One moulding has to be the left half of a toy robot's jaw, and in the kit's dinosaur a jaw half that bites; 200,000 a year. Measure from the dinosaur's hinge axis and, sideways, from the toy's middle plane. On the robot the jaw pushes onto a tab of the face, 5.4 mm long and 3.0 high, centred 16.1 mm in front of the hinge and 3.4 below it. The tab has that size 13.5 mm out and tapers by 0.7 degrees a side to 5.2 x 2.8 mm at its end. It has slight grip ribs and ends 22.5 mm out; the face itself reaches 14 mm out. The dinosaur's hinge pin needs a 4.4 mm hole, and the pin that works the bite a 2.7 mm hole, 12.5 mm behind the hinge and 1.8 above. A child may knock the chin down with 5 N and must be able to pull the jaw off.

Two uses share one ABS shell with 1.1 mm walls. For the robot, a socket opens 18.3 mm from the middle plane and takes the last 4.2 mm of the tab. It tapers with the tab, from 5.4 x 3.0 mm at its mouth to 5.3 x 2.9 mm at its floor, and is 0.1 mm larger all the way. The tab's ribs bow its walls a little and hold by friction, so the jaw pulls off by hand. The chin ends about 14 mm ahead of the tab, so a 5 N knock twists the joint with 70 N·mm. The tab's length, 5.2 to 5.3 mm in the socket, takes that, in a boss with 1.1 to 1.3 mm of wall at each end; above and below, the boss joins the shell and makes 2.1 to 2.2 mm. A knock at the chin's inner end, 7 mm out, also tips the joint with 5 x 13.4 = 67 N·mm. At the socket's mouth the tab then bends at 5 x 11.3 / 7.3 = 7.7 MPa, which is little for ABS.

For the dinosaur, the rear end carries an eye 6.8 mm across with the 4.4 mm hinge hole, 7 mm long so that the jaw doesn't wobble. Behind it a lever runs to the 2.7 mm hole, stepping 3 mm outward on the way. The hinge hole is 4.4 mm over its inner 2.8 mm and opens from there to 4.5 mm at the outer mouth, which still leaves 1.0 mm of wall. With 4.4 mm only at the outer mouth, draft would narrow it to 4.23 mm at the inner end, 0.17 mm less than the pin needs.

The front turns inward to 7 mm from the middle plane and forms half the chin.

CAD program (build123d, mm):

```python
"""Left jaw, about its hinge axis: X back, Y up, Z out from the toy's middle plane."""

from math import acos, atan2, cos, degrees, hypot, radians, sin, tan
from build123d import *

WALL = 1.2
DRAFT, LEAST_DRAFT = 1, 0.7
LAND = 2.8  # a deep seat is straight for this length only, and drafted beyond it
SLIP = 0.1
LEAD_IN = 0.3  # lead-in chamfers
BLEND = 0.6  # outside edges
JAW_WALL = 1.1
JAW_END, JAW_SIDE, JAW_IN, JAW_PLATE_IN = 7, 24.2, 18.3, 20.3
JAW_PROFILE = [(3.3, 7.4), (-4.3, 7.4), (-10.7, -0.6), (-12.4, 0.4), (-32, 0.3), (-32, -7.1), (0, -7.3), (3.3, -4.9)]
JAW_PLAN = [(-30.3, 4), (8, 4), (8, JAW_SIDE), (-10, JAW_SIDE), (-28.9, 23.2)]
JAW_BAY = [(-24.7, 3), (16, 3), (16, 23.3), (9.6, 23.3), (7, JAW_PLATE_IN), (-8, JAW_PLATE_IN), (-12, JAW_IN), (-22, JAW_IN), (-24.1, 16)]
JAW_RAKE, JAW_CORNER, JAW_EDGE = 6.3, 3.5, 0.8
JAW_TAB_AT, JAW_TAB, JAW_TAB_ROOT = (-16.1, -3.4), (5.4, 3, 9), 13.5
JAW_EYE_D, JAW_EYE_BORE, JAW_EYE_SIDE, JAW_FORK_D = 6.6, 4.4, 27.3, 7
JAW_LEVER_ROOT, JAW_LEVER_EYE, JAW_LEVER_ENDS, JAW_LEVER_SIDE = (4, 1.2), (12.5, 1.8), (7, 5), 25.2  # works the dinosaur's bite
JAW_LEVER_CRANK = [(3.3, 21.9), (6.4, 21.9), (9.2, JAW_LEVER_SIDE), (9.2, 30), (3.3, 30)]
HORN_PIN_D = 2.7


def polar(radius, angle, origin=(0, 0)):
    return origin[0] + radius * cos(radians(angle)), origin[1] + radius * sin(radians(angle))


def bearing(a, b):
    return degrees(atan2(b[1] - a[1], b[0] - a[0]))


def turned(point, angle, origin=(0, 0)):
    return polar(hypot(*point), bearing((0, 0), point) + angle, origin)


def box(x0, x1, y0, y1):
    return [(x0, y0), (x1, y0), (x1, y1), (x0, y1)]


def oblong(length, width, at=(0, 0), angle=0):
    return [turned(p, angle, at) for p in box(-length / 2, length / 2, -width / 2, width / 2)]


def shrunk(points, by):
    """The polygon with each side moved inward, counter-clockwise."""
    if sum(a[0] * b[1] - b[0] * a[1] for a, b in zip(points, points[1:] + points[:1])) < 0:
        points = points[::-1]
    moved = []
    for before, corner, after in zip(points[-1:] + points[:-1], points, points[1:] + points[:1]):
        first = bearing(before, corner)
        bend = (bearing(corner, after) - first + 180) % 360 - 180
        moved.append(polar(by / cos(radians(bend / 2)), first + 90 + bend / 2, corner))
    return moved


def outline(points, radius=0, inset=0, plane=Plane.XY):
    """A closed outline of corners. An entry (corner, point) leaves its corner on an arc through that point."""
    sides = [p if isinstance(p[0], tuple) else (p, None) for p in points]
    with BuildSketch(plane) as sketch:
        if any(through for _, through in sides):
            with BuildLine():
                for (start, through), (end, _) in zip(sides, sides[1:] + sides[:1]):
                    ThreePointArc(start, through, end) if through else Line(start, end)
            make_face()
            if inset:
                offset(amount=-inset, kind=Kind.INTERSECTION)
        else:
            Polygon(*shrunk(points, inset), align=None)
        if radius:
            fillet(sketch.vertices(), radius)
    return sketch.sketch


def tiers(points, levels, radius=0, mode=Mode.ADD):
    """A ruled loft of one outline through (height, inset) levels."""
    loft([outline(points, radius, inset, Plane.XY.offset(z)) for z, inset in levels], ruled=True, mode=mode)


def slope(height, draft=DRAFT):
    return abs(height) * tan(radians(draft))


def block(points, start, end, radius=0, inset=0, draft=DRAFT, mode=Mode.ADD):
    """A prism along Z that narrows toward its end."""
    tiers(points, [(start, inset), (end, inset + slope(end - start, draft))], radius, mode)


def across(points, plane, start=-40, end=40, radius=0, inset=0, mode=Mode.ADD):
    extrude(outline(points, radius, inset, plane.offset(start)), amount=end - start, dir=plane.z_dir, mode=mode)


def rounds(at, profile, mode=Mode.ADD, plane=Plane.XY):
    """A turned shape along the plane's normal, from (diameter, height) rows."""
    origin = plane.from_local_coords(at)
    points = [(0, profile[0][1]), *((d / 2, z) for d, z in profile), (0, profile[-1][1])]
    revolve(outline(points, plane=Plane(origin, plane.x_dir, -plane.y_dir)), Axis(origin, plane.z_dir), mode=mode)


def post(at, d, start, end, draft=DRAFT, lead=0, mode=Mode.ADD, plane=Plane.XY):
    top, way = d - 2 * slope(end - start, draft), 1 if end > start else -1
    rounds(at, [(d, start), *([(top, end - way * lead)] if lead else []), (top - 2 * lead, end)], mode, plane)


def bore(at, d, start, end, draft=0, lead=0):
    """A hole from its mouth at start. A deep seat has its size over the last land."""
    way, depth = (1 if end > start else -1), abs(end - start)
    relieved = not draft and depth > LAND + 0.7
    mouth = d + 2 * slope(depth - LAND, LEAST_DRAFT) * relieved
    rows = [(mouth + 2 * lead, start), (mouth, start + way * lead)] if lead else [(mouth, start)]
    rounds(at, [*rows, *[(d, end - way * LAND)] * relieved, (d - 2 * slope(depth, draft), end)], Mode.SUBTRACT)


def seat(at, z, angle):
    """Where a tab stands: it rises along Z, and is long along X."""
    return Plane((*at, z), (*polar(1, angle), 0), (0, 0, 1))


def stack(plane, long, wide, rows, mode):
    """A drafted oblong through rows of (height, inset)."""
    loft([outline(oblong(long, wide), 0, inset + slope(z, LEAST_DRAFT), plane.offset(z)) for z, inset in rows], ruled=True, mode=mode)


def tab_socket(plane, long, wide, mouth, floor):
    stack(plane, long + SLIP, wide + SLIP, [(mouth, -LEAD_IN), (mouth + LEAD_IN, 0), (floor, 0)], Mode.SUBTRACT)


def strap(a, a_d, b, b_d, start, end):
    """Two round ends joined by a tapered bar."""
    line = bearing(a, b)
    spread = degrees(acos((a_d - b_d) / 2 / hypot(b[0] - a[0], b[1] - a[1])))
    sides = [(polar(a_d / 2, line + spread, a), polar(a_d / 2, line + 180, a)), polar(a_d / 2, line - spread, a),
             (polar(b_d / 2, line - spread, b), polar(b_d / 2, line, b)), polar(b_d / 2, line + spread, b)]
    extrude(outline(sides, plane=Plane.XY.offset(start)), amount=end - start, dir=(0, 0, 1))


FRONT = Plane((0, 0, 0), (1, 0, 0), (0, -1, 0))


def jaw_body(inset=0, forked=False):
    with BuildPart() as body:
        block(JAW_PROFILE, JAW_END - bool(inset), JAW_SIDE + 1, JAW_EDGE, inset, LEAST_DRAFT)
        with BuildSketch(FRONT.offset(-10)) as plan:
            Polygon(*shrunk([(x - slope(10, JAW_RAKE), z) for x, z in JAW_PLAN], inset), align=None)
            fillet(plan.vertices().sort_by_distance(JAW_PLAN[-1])[0], JAW_CORNER - inset)
        extrude(amount=20, dir=(slope(1, JAW_RAKE), -1, 0), mode=Mode.INTERSECT)
        if not inset:
            fillet([e for e in body.edges(Select.NEW) if e.bounding_box().max.Z > JAW_END + 1], BLEND)
        if forked:
            half = JAW_FORK_D / 2 + 1.15 * inset
            fork = [((0, half), (-half, 0)), (0, -half), (10, -half), (10, half)]
            block(fork, JAW_IN, JAW_SIDE + 1, draft=-LEAST_DRAFT, mode=Mode.SUBTRACT)
    return body.part


forked = False

with BuildPart() as room:
    add(jaw_body(JAW_WALL, forked))
    block(box(JAW_BAY[0][0] - 1.1, JAW_BAY[-2][0] + 0.6, -10, 10), JAW_SIDE, JAW_END - 2, mode=Mode.SUBTRACT)
with BuildPart() as jaw:
    add(jaw_body(0, forked))
    add(room.part, mode=Mode.SUBTRACT)
    block(oblong(JAW_TAB[0] + 2 * WALL, 6, JAW_TAB_AT), JAW_SIDE - 1.2, JAW_IN - 1)
    if not forked:
        strap(JAW_LEVER_ROOT, JAW_LEVER_ENDS[0], JAW_LEVER_EYE, JAW_LEVER_ENDS[1], JAW_PLATE_IN, JAW_LEVER_SIDE)
        across(JAW_LEVER_CRANK, FRONT, mode=Mode.SUBTRACT)
        post((0, 0), JAW_EYE_D + 0.2, JAW_PLATE_IN, JAW_EYE_SIDE, lead=LEAD_IN)
        bore((0, 0), JAW_EYE_BORE, JAW_EYE_SIDE, JAW_PLATE_IN)
        bore(JAW_LEVER_EYE, HORN_PIN_D, JAW_LEVER_SIDE, JAW_PLATE_IN)
    across(JAW_BAY, FRONT, mode=Mode.SUBTRACT)
    tab_socket(seat(JAW_TAB_AT, JAW_TAB_ROOT, 0), *JAW_TAB[:2], JAW_IN - JAW_TAB_ROOT, JAW_TAB[2])

result = jaw.part
```
